- Turns with a rudder actuator and moves two push rods, one on each side of its axis. 35 N m, 50 at peak, ±25°.
- Datum: the upper bush's flange face, plus outward.
- Two plain bushes of 18 mm bore: one from −17 to 0, one from −58 to −41.
- Drive: a loose coupling with a 14 mm square hole, open to the crank from −73.7 to −59.7.
- Rods: eyes with 10 mm plastic bushes, 10.5 from the axis, at right angles to the rods in mid position. The bushes bear from about +8 to +15, and the eyes' undersides lie at +6.9.
- Room: a pocket 35 across, with a lid at +16.
- Wet with sea water. It goes in from outside, through both bushes.
- 24 a year.

Two rods share the torque as a couple, so the bushes see little side load. At 25° each pin carries 35,000 / (21 × cos 25°) = 1.8 kN. That acts about 4.9 mm from the disc, and bends a 10 mm pin with 91 MPa, or 130 at peak. A 1 mm fillet eases the root.

The crank is one piece of 316 stainless: turned, with pins and square milled. Pressed-in pins would be simpler, but a disc only 6.7 thick gives them a short grip.

The disc is 34 across, which leaves 1.5 mm outside the pins and 0.5 to the pocket's wall. Its underside rests on the upper bush's flange and fixes the height. The pins end at +15.2, just under the lid.

Below, the 18 mm shaft ends in a 14 mm long square, 0.06 under size so that the coupling slides on. The square is the weakest place in torsion, with about 65 MPa at 35 N m.

The model, in OpenSCAD:

```openscad
// Crank. z is the distance from the hull's axis; the brief's datum, the upper bush's flange face, lies at z = 234.7.

$fn = 96;

R = 266.7;
BOOM_R = 22;
BOOM_Z = R - BOOM_R;
STOCK_D = 18;
// two rods share the drive's 35 N m, with 1.8 kN on each pin
ARM = 10.5;
PIN_D = 10;
PIN_L = 8.5;
PIN_FILLET = 1;
DISC_D = 34;
DISC_T = 6.7;
POCKET_FLOOR = BOOM_Z - 11;
SQUARE = 14;
SQUARE_L = 14;
COUPLING_Z = 147;
SHAFT_TOP = COUPLING_Z + SQUARE_L;
SQUARE_PLAY = 0.06;

// Four flats on a shaft, from this height up (1) or down (-1), to subtract.
module square_end(z, way) {
    for (a = [0 : 90 : 270])
        rotate([0, 0, a])
            translate([(SQUARE - SQUARE_PLAY) / 2, -10, way > 0 ? z : z - 2 * SQUARE_L])
                cube([10, 20, 2 * SQUARE_L]);
}

// A crank pin on z = 0, with a fillet round its foot and a root that sinks into the disc.
module crank_pin() {
    pin = PIN_D / 2 - 0.01;
    foot = pin + PIN_FILLET;
    root = 1;
    rotate_extrude()
        polygon(concat(
            [[0, -root], [foot, -root]],
            [for (k = [0 : 16]) let (a = 270 - k * 90 / 16)
                [foot + PIN_FILLET * cos(a), PIN_FILLET + PIN_FILLET * sin(a)]],
            [[pin, PIN_L], [0, PIN_L]]
        ));
}

// A shaft that hangs from a disc with two crank pins.
module crank_disc(end) {
    under = POCKET_FLOOR + 1;
    top = under + DISC_T;
    r = STOCK_D / 2 - 0.02;
    shaft_chamfer = 0.8;
    disc_chamfer = 0.3;
    rotate_extrude()
        polygon([
            [0, end],
            [r - shaft_chamfer, end],
            [r, end + shaft_chamfer],
            [r, under],
            [DISC_D / 2 - disc_chamfer, under],
            [DISC_D / 2, under + disc_chamfer],
            [DISC_D / 2, top - disc_chamfer],
            [DISC_D / 2 - disc_chamfer, top],
            [0, top]
        ]);
    for (a = [0, 180])
        rotate([0, 0, a])
            translate([ARM, 0, top])
                crank_pin();
}

difference() {
    crank_disc(SHAFT_TOP + 0.5);
    square_end(SHAFT_TOP + 0.5 + SQUARE_L, -1);
}
```
